The middle bearing of a car's propeller shaft hangs in a rubber diaphragm, and this part gives the diaphragm a round, rigid seat inside a pressed steel bracket. Measured from the inner face of the bracket's 2 mm end plate, the bracket offers a 90 mm window, an arch of 52 mm inside radius that wraps only the upper 152 degrees and is 20 mm deep at its top, and a 4 mm inside bend between plate and arch; the rubber needs bonding area all round, on the end face and at least 11 mm along the wall. It carries about 60 N of shaft weight plus vibration, sees road water and salt, and 50,000 are needed a year.

The bracket's arch is open below, while the rubber needs a full circle, so the part is a complete ring that bridges the gap. I draw it as a shallow cup from 1.5 mm DC01 steel and pierce the floor to 90 mm, in line with the bracket's window.

The outside is 104 mm across, to lie against the 52 mm arch. Its outer bend is 4 mm, the same as the bracket's inner bend, so the cup seats on plate and arch together. The spot welds go through the wall into the arch; on the plate, the floor lies flat for only 3 mm around the window, too narrow for a weld. The wall is 20 mm high and ends level with the arch's edge at the top. That leaves more than the 11 mm the rubber asks for.

At 60 N the stress is negligible, so thickness is set by drawing and welding. Paint goes on after welding and covers the outside of the joint.

The part in CadQuery (millimetres):

```python
"""Support ring. z = 0 is the outer face of the bracket's end plate; the ring stands on the inner face, at z = 2."""

import cadquery as cq

ARCH_R, WINDOW_D, BRACKET_T, BRACKET_BEND, SKIRT_W = 54, 90, 2, 4, 22
RING_T = 1.5
RING_D = 2 * (ARCH_R - BRACKET_T)


def cup_section(d, t, bend, height, hole=0):
    """A drawn cup that stands on z = 0."""
    return (
        cq.Workplane("XZ")
        .moveTo(hole / 2, 0)
        .lineTo(d / 2 - bend - t, 0)
        .tangentArcPoint((bend + t, bend + t))
        .lineTo(d / 2, height)
        .lineTo(d / 2 - t, height)
        .lineTo(d / 2 - t, t + bend)
        .tangentArcPoint((-bend, -bend))
        .lineTo(hole / 2, t)
        .close()
    )


ring_section = cup_section(RING_D, RING_T, BRACKET_BEND - RING_T, SKIRT_W - BRACKET_T, WINDOW_D)

ring = ring_section.revolve(360, (0, 0, 0), (0, 1, 0)).translate((0, 0, BRACKET_T))

result = ring
```
